Between the belly and canopy of a mini quadcopter, one part closes the arm hinges, carries the flight board and holds the battery pack. Datum: midway between the pivots, x to the tail, heights from the ground.

- Lower shell: joint at 19.4. Pivot bosses at x ±25.5, y ±19 end at 21.7 in a cone from 3.4 to 2.94 mm diameter, 0.4 high. Dowels of 1.1 mm, 1.8 high, at x 3, y ±11.5.
- Arms: top at 21.5, open 60° off the long axis, folding 120° to the waist. A sprung bump at 2.8 mm radius, 0.75 high with 45° sides, must hold both ends.
- Flight board: underside at 23.7; screws at (-21.8, ±7.7) and (13.6, 0); locating holes of 1.3 mm at (4.5, ±6.7). Its battery header hangs below, from x -17.4 to -9.7.
- Pack: latch barb 0.55 high on a face at 22.6, its rear foot at x 31.1.
- Canopy screws rise at (-31.3, ±8.4) and (24.2, ±4).
- Front motor plugs stand upright near (-13, ±12), rear ones near (18.5, ±5) and the Wi-Fi link's plug near (-27, 0) while this part is lowered on.
- A trim's 1.3 mm pegs pass through at (13.6, ±12.1) and (33.8, ±9.3).
- 5 N upward acts on an arm 19 mm from its pivot.
- Yearly need: 200,000.

The part must locate many neighbours above and below it, so it is a single ABS moulding: a 1 mm tray in front, a raised deck at the tail and four lugs. It opens straight up and down, without slides.

Each lug lands on the flat end of its boss's cone at 22.1, and its underside at 21.7 leaves 0.2 mm over the arm. Its socket fits the cone with 0.03 mm of play a side. Two dimples per lug lie 3° past the ends of the swing, so the bump rests on a flank and presses the arm against its stop.

The catch bar starts at x 31.5, 0.4 mm behind the barb, which leaves room for a nylon pack case that has swollen with damp. A pack whose cell has swollen must not be used. A 0.5 mm chamfer on the catch bar's rear edge leads the latch under it.

Three bosses and two pegs carry the board. A window lets the header through, and a rib behind it takes the push of the pack. A second window passes over the Wi-Fi link's plug, and the rear motors' plugs come up behind the tray. Side notches pass over the front plugs. Their corners are weak spots under the 5 N load and need a drop test.

The part in CadQuery (millimetres):

```python
"""Upper shell."""

import math
import cadquery as cq

PIVOT_X, PIVOT_Y = 25.5, 19
ARM_ANGLE = 60
FOLD = 120
CORNERS = {"front left": (-1, -1), "front right": (-1, 1), "rear left": (1, -1), "rear right": (1, 1)}
WALL = 1
GAP = 0.1
DRAFT = 1
BEYOND = 40  # where a cut runs out of the body
SEAM = 19.4
LEDGE = 23.2
DECK = 25.3
NOSE = [(-38, 7, 2.5), (-31, 14.2, 4)]
SHOULDER = (-8.4, 14.8, 1.9)
WAIST_X, WAIST_Z, WAIST_END = -5.2, 21.9, 4
TAIL = [(WAIST_X, 12.6, 0.8), (7.5, 12.9, 8), (14.5, 15.1, 8), (35.9, 12.8, 3), (37.5, 4, 20)]
BODY = [*NOSE, SHOULDER, *TAIL]
DECK_LEAN = 0.3
ROOF_FRONT = 16
DOWEL = (3, 11.5)
DOWEL_D = 1.1
DOWEL_H = 1.8
COLUMN = (-31.3, 8.4)
NOTCH_HALF = 5
DECK_PLAN = [(16.4, 10.1, 0), (19, 11.2, 3), (32.1, 9.5, 2.2), (32.7, 3, 20)]
TRAY_END, WELL_END = ROOF_FRONT - 2 * GAP, 23.2
TRAY_WINDOW, LINK_WINDOW = (-17.5, 10.8, 4.8), (-30.2, -24.6, 4.4)  # from x, to x, half width
PLUG_NOTCH = (-15.2, -10, 9.3)  # from x, to x, from y: it passes over a front motor's upright plug
CATCH_X, CATCH_PLAY = 31.5, 0.05
CATCH_LEAD_IN = 0.5  # on the catch bar's rear edge, which leads the latch's tip under the bar
LUG = [(-10.5, 5.3, 0), (1.9, 5.1, 1.6), (4.6, 2.5, 2), (4.8, -1.5, 4), (3.7, -4, 1.6), (-5, -6.6, 0)]
LUG_GAP_HIGH = 21.7
LUG_BROW = 22.7
LUG_TOP = 23.7
LUG_BEVEL, LUG_ROOT_Y = 1.1, 12.2
STOP_POST_X, PASSAGE_X, PASSAGE_Y = 20.3, 26.5, 10.6
STOP_RELIEF = 0.7  # above the seam, where the leads run, the post stands clear of the folded arm
PIVOT_D = 3.4
LEAD_IN = 0.3
SPIGOT_H, SPIGOT_CONE, SPIGOT_PLAY = 0.4, 30, 0.03  # each pivot boss ends in a cone that centres the upper lug
PILOT_D, CLEAR_D, BOSS_D = 1.35, 1.9, 3.4
SEAT_D = 4
SEAT_Z = 22.9
CANOPY = [*NOSE, SHOULDER, (-3.9, 11.9, 0.8), (28.6, 8.1, 2.6)]
TAIL_SCREW_AT, TAIL_BOSS_Z, ACCESS_D = (24.2, 4), 22, 3.8  # driven through the belly, with the battery out
TRIM_FOOT = [(4.2, 10.8, 0), (14.4, 14.8, 6), (35.7, 12.5, 2.7), (37.2, 4, 20)]
TRIM_PEGS, TRIM_PEG_D = [(13.6, 12.1), (33.8, 9.3)], 1.3
ARM_HALF = 2.9
ARM_HIGH = 21.5
BUMP_AT = 2.8
BUMP_D = 0.3
BUMP_H = 0.75
DETENT_LEAD = 3  # each dimple lies so many degrees past its stop, so the bump rides on its flank and presses the arm home
PACK_SEAM = 14.6
HOOD_TOP = 22.6
LATCH_TIP = 29.6
CATCH_Z = HOOD_TOP + CATCH_PLAY
BOARD_T, BOARD_Z = 0.8, 23.7
BOARD_SCREWS, BOARD_PEG, BOARD_PEG_D, BOARD_SEAT_D = [(-21.8, 7.7), (-21.8, -7.7), (13.6, 0)], (4.5, 6.7), 1.2, 2.2
HEADER_HALF = 2.8


def lean(height, degrees=DRAFT):
    return abs(height) * math.tan(math.radians(degrees))


def whole(half):
    """A right half outline and its mirror image."""
    return [*half, *((p[0], -p[1], *p[2:]) for p in reversed(half))]


def pair(x, y):
    return [(x, y), (x, -y)]


def oblong(x0, x1, y0, y1, r=0):
    return [(x0, y0, r), (x1, y0, r), (x1, y1, r), (x0, y1, r)]


def on_line(a, b, x):
    return (x, a[1] + (b[1] - a[1]) * (x - a[0]) / (b[0] - a[0]), 0)


def flanks(x0, x1):
    """The strip between the canopy's two rear flanks."""
    return whole([on_line(*CANOPY[-2:], x0), on_line(*CANOPY[-2:], x1)])


def inset(points, by):
    """The outline with every side moved inward; its corners stay concentric."""
    corners = [cq.Vector(p[0], p[1], 0) for p in points]
    hand = math.copysign(1, sum(a.cross(b).z for a, b in zip(corners, corners[1:] + corners[:1])))
    moved = []
    for k, here in enumerate(corners):
        u, v = (here - corners[k - 1]).normalized(), (corners[(k + 1) % len(corners)] - here).normalized()
        to = here + cq.Vector(-u.y - v.y, u.x + v.x, 0) * (hand * by / (1 + u.dot(v)))
        r = points[k][2] if len(points[k]) > 2 else 0
        moved.append((to.x, to.y, r and max(r - by * hand * math.copysign(1, u.cross(v).z), 0.15)))
    return moved


def plan(points, z=0, by=0):
    """The wire of an outline with rounded corners at height z, moved inward by so much."""
    points, runs = inset(points, by), []
    corners = [cq.Vector(x, y, z) for x, y, _ in points]
    for k, here in enumerate(corners):
        r = points[k][2]
        if not r:
            runs.append([here])
            continue
        u, v = (corners[k - 1] - here).normalized(), (corners[(k + 1) % len(corners)] - here).normalized()
        half = u.getAngle(v) / 2
        runs.append([
            here + u * (r / math.tan(half)),
            here + (u + v).normalized() * (r / math.sin(half) - r),
            here + v * (r / math.tan(half)),
        ])
    edges = []
    for run, following in zip(runs, runs[1:] + runs[:1]):
        if len(run) > 1:
            edges.append(cq.Edge.makeThreePointArc(*run))
        edges.append(cq.Edge.makeLine(run[-1], following[0]))
    return cq.Wire.assembleEdges(edges)


def prism(points, z0, z1, in0=0, in1=0):
    """An outline raised from z0 to z1, moved inward by in0 at one end and in1 at the other."""
    if in0 == in1:
        solid = cq.Solid.extrudeLinear(plan(points, z0, in0), [], cq.Vector(0, 0, z1 - z0))
    else:
        solid = cq.Solid.makeLoft([plan(points, z0, in0), plan(points, z1, in1)], True)
    return cq.Workplane(obj=solid)


def across(profile, half):
    """A side profile of (x, z) points, drawn across to half on either side."""
    return cq.Workplane("XZ").polyline(profile).close().extrude(half, both=True)


def posts(places, d, z_wide, z_narrow, draft=DRAFT):
    """Round posts, or cored holes, of diameter d at z_narrow, which widen toward z_wide."""
    (z0, r0), (z1, r1) = sorted([(z_narrow, d / 2), (z_wide, d / 2 + lean(z_wide - z_narrow, draft))])
    post = cq.Solid.makeCone(r0, r1, z1 - z0) if draft else cq.Solid.makeCylinder(d / 2, z1 - z0)
    return cq.Workplane("XY", origin=(0, 0, z0)).pushPoints(places).eachpoint(post)


def on_arm(points, corner, swing=0):
    """Points (along the arm, toward the waist, ...) from a corner's pivot, in the body's coordinates."""
    c, s = math.cos(math.radians(ARM_ANGLE + swing)), math.sin(math.radians(ARM_ANGLE + swing))
    return [(corner[0] * (PIVOT_X + a * c - b * s), corner[1] * (PIVOT_Y + a * s + b * c), *rest) for a, b, *rest in points]


PIVOTS = [(sx * PIVOT_X, sy * PIVOT_Y) for sx, sy in CORNERS.values()]


def fork_plan(corner):
    """The room between two lugs: a wall stops the open arm, a post stands clear of the folded one by the relief, and the leads pass in between."""
    play = ARM_HALF + 0.02
    post = PIVOT_Y - play - STOP_RELIEF
    rest = [(PASSAGE_X, PASSAGE_Y), (STOP_POST_X, PASSAGE_Y), (STOP_POST_X, post), (PIVOT_X - 11, post), (PIVOT_X - 11, PIVOT_Y + 8)]
    return on_arm([(8, -play), (-3, -play)], corner) + [(corner[0] * x, corner[1] * y) for x, y in rest]


def upper_lug(corner):
    points = on_arm(LUG, corner)
    slant = lean(LUG_BROW - SEAM, 3)
    sections = [plan(points, SEAM), plan(points, LUG_BROW, slant), plan(points, LUG_TOP, slant + LUG_BEVEL)]
    lug = cq.Workplane(obj=cq.Solid.makeLoft(sections, True))
    return lug.cut(prism(oblong(-BEYOND, BEYOND, -LUG_ROOT_Y, LUG_ROOT_Y), SEAM - 1, DECK))


def ledge_profile():
    """In side view, all that lies under the ledge on which the canopy stands."""
    return [(WAIST_X, SEAM - 1), (WAIST_X, WAIST_Z), (WAIST_END, LEDGE), (BEYOND, LEDGE), (BEYOND, SEAM - 1)]


def tail_hollow():
    """The room under the rear deck, round the tray's walls and beside the latch notch."""
    return (
        prism(whole(BODY), SEAM, LEDGE - WALL, WALL, WALL + DECK_LEAN * 0.75)
        .cut(prism(oblong(-BEYOND, WAIST_END + 2, -BEYOND, BEYOND), SEAM, LEDGE))
        .cut(prism(flanks(0, TRAY_END), SEAM, LEDGE))
        .cut(prism(oblong(CATCH_X, BEYOND, -NOTCH_HALF - WALL, NOTCH_HALF + WALL), SEAM, LEDGE))
    )


def latch_way():
    """The way of the battery's hood under the catch bar, and the pocket in which its barb rises."""
    bar_end = DECK_PLAN[-1][0] + 0.05
    front = LATCH_TIP - 0.2
    lead_in = [(bar_end - CATCH_LEAD_IN, CATCH_Z), (bar_end, CATCH_Z + CATCH_LEAD_IN)]
    profile = [(front, SEAM - 1), (front, DECK - WALL), (CATCH_X, DECK - WALL), (CATCH_X, CATCH_Z), *lead_in, (bar_end, LEDGE + 0.2), (BEYOND, LEDGE + 0.2), (BEYOND, SEAM - 1)]
    return across(profile, NOTCH_HALF)


def make_upper_shell():
    shell = prism(whole(BODY), SEAM, LEDGE, 0, DECK_LEAN).intersect(across(ledge_profile(), BEYOND))
    # the tray lies inside the canopy's skirt
    shell = shell.union(prism(whole(CANOPY), SEAM, SEAM + WALL, WALL + GAP, WALL + GAP))
    deck = prism(whole(DECK_PLAN), LEDGE, DECK, 0, 0.05).cut(prism(whole(CANOPY), LEDGE, DECK, 0, -0.02))
    shell = shell.union(deck)
    for corner in CORNERS.values():
        lug = upper_lug(corner)
        if corner[0] > 0:
            lug = lug.cut(prism(whole(TRIM_FOOT), LEDGE, DECK, -GAP, -GAP))
        shell = shell.union(lug)
    shell = (
        shell.cut(prism(flanks(SHOULDER[0], WELL_END + WALL), SEAM + WALL, DECK, WALL + GAP, WALL + GAP - 0.06))
        .cut(tail_hollow())
        .cut(latch_way())
    )
    for corner in CORNERS.values():
        shell = shell.cut(prism(fork_plan(corner), SEAM - 1, LUG_GAP_HIGH))
        # detents for the open and the folded arm
        detents = [on_arm([(BUMP_AT, 0)], corner, swing)[0] for swing in (-DETENT_LEAD, FOLD + DETENT_LEAD)]
        shell = shell.cut(posts(detents, BUMP_D, ARM_HIGH, ARM_HIGH + BUMP_H, 45))
    # sockets for the pivot bosses and the dowels
    spigot_d = PIVOT_D - 2 * lean(SPIGOT_H, SPIGOT_CONE) + 2 * SPIGOT_PLAY
    shell = (
        shell.cut(posts(PIVOTS, spigot_d, LUG_GAP_HIGH, LUG_GAP_HIGH + SPIGOT_H, SPIGOT_CONE))
        .cut(posts(pair(*DOWEL), DOWEL_D + 2 * GAP, SEAM, SEAM + DOWEL_H + LEAD_IN))
        .cut(posts(PIVOTS, CLEAR_D, LUG_TOP, LUG_GAP_HIGH, 0))
        .cut(posts(PIVOTS, SEAT_D, LUG_TOP + 0.1, SEAT_Z, 3))
    )
    # windows for the battery header, the Wi-Fi link's plug and the front motors' plugs
    for x0, x1, half in (TRAY_WINDOW, LINK_WINDOW):
        shell = shell.cut(prism(oblong(x0, x1, -half, half, 1), SEAM, SEAM + WALL))
    for side in (1, -1):
        shell = shell.cut(prism(oblong(*PLUG_NOTCH[:2], side * PLUG_NOTCH[2], side * BEYOND, 0.5), SEAM, SEAM + WALL))
    shell = shell.cut(posts(pair(*COLUMN), CLEAR_D, SEAM + WALL, SEAM, 0))
    # the flight board is screwed down at both ends, and two pegs locate it; a rib backs its battery header
    shell = (
        shell.union(posts(BOARD_SCREWS, BOSS_D, SEAM + WALL, BOARD_Z))
        .cut(posts(BOARD_SCREWS, PILOT_D, BOARD_Z, SEAM, 0.5))
        .union(posts(pair(*BOARD_PEG), BOARD_SEAT_D, SEAM + WALL, BOARD_Z))
        .union(posts(pair(*BOARD_PEG), BOARD_PEG_D - 2 * GAP, BOARD_Z, BOARD_Z + BOARD_T + 0.4, 2))
        .union(prism(oblong(TRAY_WINDOW[0] - WALL, TRAY_WINDOW[0], -HEADER_HALF, HEADER_HALF), PACK_SEAM + 1.5, SEAM, 0.06, 0))
    )
    # cups for the canopy's rear bosses, and holes for the trim's pegs
    return (
        shell.union(posts(pair(*TAIL_SCREW_AT), ACCESS_D + 2 * WALL, LEDGE - WALL, TAIL_BOSS_Z - WALL))
        .cut(posts(pair(*TAIL_SCREW_AT), ACCESS_D, LEDGE, TAIL_BOSS_Z))
        .cut(posts(pair(*TAIL_SCREW_AT), CLEAR_D, TAIL_BOSS_Z, TAIL_BOSS_Z - WALL, 0))
        .cut(posts(whole(TRIM_PEGS), TRIM_PEG_D + 2 * GAP, LEDGE, LEDGE - WALL, 0))
    )


result = make_upper_shell()
```
